This cover closes the back of a walking robot's torso over its charging board. Datum, seen from behind: x from the cover's middle, z from the motor axis, depth from the frame's rear face, in mm.

Requirements:
- Cover the frame over x ±20.5, z −43 to 50. M3 threads in the frame at (13.5, −37.5) and (−15, 44.5).
- The board lies on the frame: x −18.5 to 17, z −41 to 48, 1.2 thick. The cover's screws pass through it.
- Clear two board screw heads, 4.2 deep, at (−15, −37.5) and (13.5, 44.5).
- Charging socket at x 5.7: 9 wide, 12.2 deep, mouth upward at z 48. The plug's body is 12 across.
- Slide switch at (−5.7, 44): body 8.6 x 4.3, 5.9 deep; lever to 14.9, travel 2.
- Clear two 32 mm gears at x 17.7 to 20.7, centred at z ±22.5 and depth −6, and the 17 mm pinion between them, at the same x and depth and z 0.
- Let out up to 0.6 W of heat.
- Yearly need: 1,500.

The socket sets the depth: 12.2 mm plus room and a skin makes 14. I mill the cover from a solid 6061-T6 block, outside first and then inside, and anodise it.

Round the switch the face drops to 5.5 mm, so the lever stands 9.4 mm proud for a finger. The socket keeps a tower 12 mm wide beside it. The top edge is cut down to z 48 over a 13.5 mm width, which lets the plug's body seat.

Behind the board the pocket is 12.5 mm deep. Nine slots, 3.5 mm high and 14.5 to 30.5 mm long, let the heat out through a recessed grille.

Two corner pads clamp the board under the cover's screws, and the recess round them, 0.15 mm larger than the board on each side, locates the cover. Two rises in the other corners clear the board's own screw heads. Arcs of 16.6 mm radius in the side wall leave the gear teeth 0.6 mm. Between the arcs the wall is cut back to a depth of 3 mm; the pinion reaches 2.5, which leaves it 0.5 mm.

The part in build123d (millimetres):

```python
"""Vented cover. Y is the brief's z, from the motor axis; Z is its depth, from the frame's rear face."""

from math import copysign
from build123d import *

SHAFT_RISE = 22.5  # motor axis to each cross shaft
LEAD_IN = 0.3
EDGE = 0.4  # chamfer along the two long edges of the cover's face
CORNER = 1.3  # milled inside corners
CLEAR = {1.6: 1.8, 2: 2.2, 2.5: 2.9, 3: 3.4}
COUNTERBORE_D = 6.4
FRAME_RIGHT = 22.5
FRAME_BOTTOM = -43
FRAME_TOP = 50
FRAME_T = 12
FRAME_R = 5
SCREW_X, SCREW_Z = (-11.5, 17), (-37.5, 44.5)
COVER_SCREWS = [(x, z) for z in SCREW_Z for x in SCREW_X]
REAR_SCREWS = COVER_SCREWS[::3]
COVER_W, COVER_WALL, COVER_DEPTH, POCKET_R = 41, 1.5, 14, 3.5
COVER_X = FRAME_RIGHT - COVER_W / 2
RELIEF_R, RELIEF_DEPTH, PINION_RELIEF = 16.6, 3.5, 3  # clear the driven gears and the pinion
WEDGE_RISE = 1
REAR_FLANGE, REAR_SEAT = 5.5, 2.5
REAR_BROW, REAR_CHIN = (41, 35), (-36, -29.5)
TOWER_X, TOWER_W, TOWER_TOP, CHANNEL_W, CHANNEL_DEPTH = 5.7, 12, 48, 9.6, 12.5
TOWER_BLEND, LABEL, LABEL_Z, LABEL_DEPTH = 3.1, (9, 5), 44.3, 0.3
PLUG_ROOM, SHOULDER_R = 13.5, 2  # the top is cut down to the socket's mouth, so that a plug's body of 12 seats
DOME_DEPTH, JAW_DEPTH, JAW_END = 7, 9, 1.5  # these two rises hide the board's screws
GRILLE_W, GRILLE_H, GRILLE_Z, GRILLE_DEPTH = 33.5, 58, 3, 0.5
VENTS, VENT_TOP, VENT_PITCH, VENT_H, VENT_W, VENT_GROWTH = 9, 26.2, 5.8, 3.5, 14.5, 2
REAR_ROOM, REAR_POCKET, PAD_R = 4, (12.5, -28, 33.5), 4.3
SWITCH_X, SWITCH_Z, SWITCH_WINDOW = -5.7, 44, (9.8, 5.6)
BOARD_T = 1.2
BOARD_MARGIN = 3.5
BOARD_PLAY = 0.15  # two corners of the board locate the vented cover


def span(x0, x1, y0, y1, radius=0):
    """A rectangle between limits, with round corners if a radius is given."""
    with BuildSketch(mode=Mode.PRIVATE) as rectangle:
        with Locations(((x0 + x1) / 2, (y0 + y1) / 2)):
            RectangleRounded(x1 - x0, y1 - y0, radius) if radius else Rectangle(x1 - x0, y1 - y0)
    return rectangle.sketch


def corners(sketch):
    """The vertices at which the outline of a sketch builder kinks."""
    found = []
    for vertex in sketch.vertices():
        ways = [e.tangent_at(t) for e in sketch.edges() for t in (0, 1) if (e @ t - vertex.center()).length < 1e-4]
        if abs(ways[0].dot(ways[1])) < 0.999:
            found.append(vertex)
    return found


def level_faces(part, z):
    return part.faces().filter_by(Plane.XY).filter_by(lambda f: abs(f.center().Z - z) < 1e-4)


def mouths(part, z):
    """The edges of the openings in the level faces at a height."""
    return [e for f in level_faces(part, z) for wire in f.inner_wires() for e in wire.edges()]


def both_sides(points):
    """A right half and its mirror image as one run of points."""
    return [*points, *[(-x, y) for x, y in reversed(points)]]


def cover_outline(inset=0):
    return span(inset - COVER_W / 2, COVER_W / 2 - inset, FRAME_BOTTOM + inset, FRAME_TOP - inset, FRAME_R - inset)


def cover_pocket(low, high):
    return span(COVER_WALL - COVER_W / 2, COVER_W / 2 - COVER_WALL, low, high, POCKET_R)


def slope_cuts(flange, *slopes):
    """What is taken off a cover's ends, seen from the side: each slope runs from its foot on the flange to its crest."""
    with BuildSketch(Plane.YZ, mode=Mode.PRIVATE) as cuts:
        for foot, crest in slopes:
            far, top = 2 * foot, 2 * COVER_DEPTH - flange
            Polygon((foot, flange), (far, flange), (far, top), (2 * crest - foot, top), align=None)
    return cuts.sketch


def edge_bevels():
    """What is taken off the two long edges of a cover's face, seen from its end."""
    edge, low, far = COVER_W / 2, COVER_DEPTH - EDGE, WEDGE_RISE + 2 * EDGE
    with BuildSketch(Plane.XZ, mode=Mode.PRIVATE) as bevels:
        Polygon((edge + far, low - far), (edge + far, low + far), (edge - far, low + far), align=None)
        mirror(about=Plane.YZ)
    return bevels.sketch


def gear_reliefs(side):
    """The two arcs in a cover's side wall in which the driven gears run."""
    with BuildSketch(Plane.YZ.offset(side * COVER_W / 2), mode=Mode.PRIVATE) as reliefs:
        with Locations((-SHAFT_RISE, -FRAME_T / 2), (SHAFT_RISE, -FRAME_T / 2)):
            Circle(RELIEF_R)
        add(span(-SHAFT_RISE, SHAFT_RISE, -FRAME_T, PINION_RELIEF))
    return reliefs.sketch


REAR_HOLES = [(COVER_X - x, z) for x, z in REAR_SCREWS]
BOARD_HOLES = [(COVER_X - x, z) for x, z in COVER_SCREWS]


def rear_room():
    """The hollow over the board, round the two pads that clamp it."""
    with BuildSketch(mode=Mode.PRIVATE) as room:
        add(cover_outline(COVER_WALL))
        for x, y in REAR_HOLES:
            xs, ys = sorted((x - copysign(PAD_R, x), 3 * x)), sorted((y - copysign(PAD_R, y), 2 * y))
            add(span(*xs, *ys, PAD_R), mode=Mode.SUBTRACT)
        fillet(corners(room), POCKET_R - 0.3)
    return room.sketch


def jack_channel():
    return span(TOWER_X - CHANNEL_W / 2, TOWER_X + CHANNEL_W / 2, REAR_POCKET[2] - 2 * POCKET_R, FRAME_TOP + POCKET_R, POCKET_R)


def jaw_pocket():
    return span(COVER_WALL - COVER_W / 2, 0, FRAME_BOTTOM + COVER_WALL, REAR_POCKET[1] + 3 * POCKET_R, POCKET_R)


def dome_pocket():
    return span(TOWER_X, COVER_W / 2 - COVER_WALL, REAR_POCKET[2] - 3 * POCKET_R, FRAME_TOP - COVER_WALL, POCKET_R)


def grille_outline():
    return span(-GRILLE_W / 2, GRILLE_W / 2, GRILLE_Z - GRILLE_H / 2, GRILLE_Z + GRILLE_H / 2, CORNER)


def vent_slots():
    with BuildSketch(mode=Mode.PRIVATE) as vents:
        for row in range(VENTS):
            with Locations((0, VENT_TOP - row * VENT_PITCH)):
                SlotOverall(VENT_W + row * VENT_GROWTH, VENT_H)
    return vents.sketch


def switch_window():
    w, h = SWITCH_WINDOW
    return span(SWITCH_X - w / 2, SWITCH_X + w / 2, SWITCH_Z - h / 2, SWITCH_Z + h / 2, CORNER)


def label_field():
    w, h = LABEL
    return span(TOWER_X - w / 2, TOWER_X + w / 2, LABEL_Z - h / 2, LABEL_Z + h / 2, CORNER)


def plug_notch():
    """The dip in the cover's top edge, between two round shoulders."""
    half, rise = PLUG_ROOM / 2, FRAME_TOP - TOWER_TOP
    wing, over = half + rise + SHOULDER_R, FRAME_TOP + 2 * rise
    with BuildSketch(mode=Mode.PRIVATE) as notch:
        with Locations((TOWER_X, 0)):
            Polygon(*both_sides([(half, TOWER_TOP), (half + rise, FRAME_TOP), (wing + CORNER, FRAME_TOP), (wing + CORNER, over)]), align=None)
        fillet([v for v in notch.vertices() if TOWER_TOP < v.Y and abs(v.X - TOWER_X) < wing], SHOULDER_R)
        fillet(corners(notch), CORNER)
    return notch.sketch


def vented_skin():
    """The cover's outside as one solid: the rim lies on z = 0 and the grille's face looks toward +Z."""
    foot, crest = REAR_BROW
    down_slope = Vector(0, foot - crest, REAR_FLANGE - COVER_DEPTH)
    with BuildPart(mode=Mode.PRIVATE) as skin:
        extrude(cover_outline(), COVER_DEPTH)
        extrude(slope_cuts(REAR_FLANGE, REAR_CHIN), COVER_W, both=True, mode=Mode.SUBTRACT)
        with BuildSketch(Plane.XY.offset(COVER_DEPTH)):
            add(span(-COVER_W, TOWER_X - TOWER_W / 2, crest, 2 * FRAME_TOP, TOWER_BLEND))
            add(span(TOWER_X + TOWER_W / 2, COVER_W, crest, 2 * FRAME_TOP, TOWER_BLEND))
        extrude(amount=down_slope.length, dir=down_slope.normalized(), mode=Mode.SUBTRACT)
        with BuildSketch(Plane.XY.offset(REAR_FLANGE)):
            add(span(-COVER_W, COVER_W, TOWER_TOP, 2 * FRAME_TOP))
        extrude(amount=COVER_DEPTH, mode=Mode.SUBTRACT)
        extrude(span(TOWER_X, COVER_W, 0, FRAME_TOP), DOME_DEPTH)
        with BuildSketch(Plane.XZ):
            Polygon((-COVER_W, 0), (JAW_END + JAW_DEPTH, 0), (JAW_END, JAW_DEPTH), (-COVER_W, JAW_DEPTH), align=None)
        extrude(amount=-FRAME_BOTTOM)
        extrude(cover_outline(), COVER_DEPTH, mode=Mode.INTERSECT)
    return skin.part


def board_outline(grow=0):
    (xs, ys), margin = zip(*BOARD_HOLES), BOARD_MARGIN + grow
    return span(min(xs) - margin, max(xs) + margin, min(ys) - margin, max(ys) + margin, margin)


with BuildPart() as cover:
    add(vented_skin())
    extrude(edge_bevels(), FRAME_TOP, both=True, mode=Mode.SUBTRACT)
    extrude(plug_notch(), COVER_DEPTH, mode=Mode.SUBTRACT)
    with BuildSketch(Plane.XY.offset(COVER_DEPTH)):
        add(label_field())
    extrude(amount=-LABEL_DEPTH, mode=Mode.SUBTRACT)
    with BuildSketch(Plane.XY.offset(COVER_DEPTH)):
        add(grille_outline())
    extrude(amount=-GRILLE_DEPTH, mode=Mode.SUBTRACT)
    extrude(board_outline(BOARD_PLAY), BOARD_T, mode=Mode.SUBTRACT)
    extrude(rear_room(), REAR_ROOM, mode=Mode.SUBTRACT)
    extrude(cover_pocket(*REAR_POCKET[1:]), REAR_POCKET[0], mode=Mode.SUBTRACT)
    extrude(jaw_pocket(), JAW_DEPTH - COVER_WALL, mode=Mode.SUBTRACT)
    extrude(dome_pocket(), DOME_DEPTH - COVER_WALL, mode=Mode.SUBTRACT)
    extrude(jack_channel(), CHANNEL_DEPTH, mode=Mode.SUBTRACT)
    extrude(vent_slots(), COVER_DEPTH, mode=Mode.SUBTRACT)
    chamfer(mouths(cover, COVER_DEPTH - GRILLE_DEPTH), LEAD_IN)
    extrude(switch_window(), COVER_DEPTH, mode=Mode.SUBTRACT)
    extrude(gear_reliefs(1), RELIEF_DEPTH, both=True, mode=Mode.SUBTRACT)
    with Locations(*[(x, y, COVER_DEPTH) for x, y in REAR_HOLES]):
        CounterBoreHole(CLEAR[3] / 2, COUNTERBORE_D / 2, COVER_DEPTH - REAR_SEAT)

result = cover.part
```
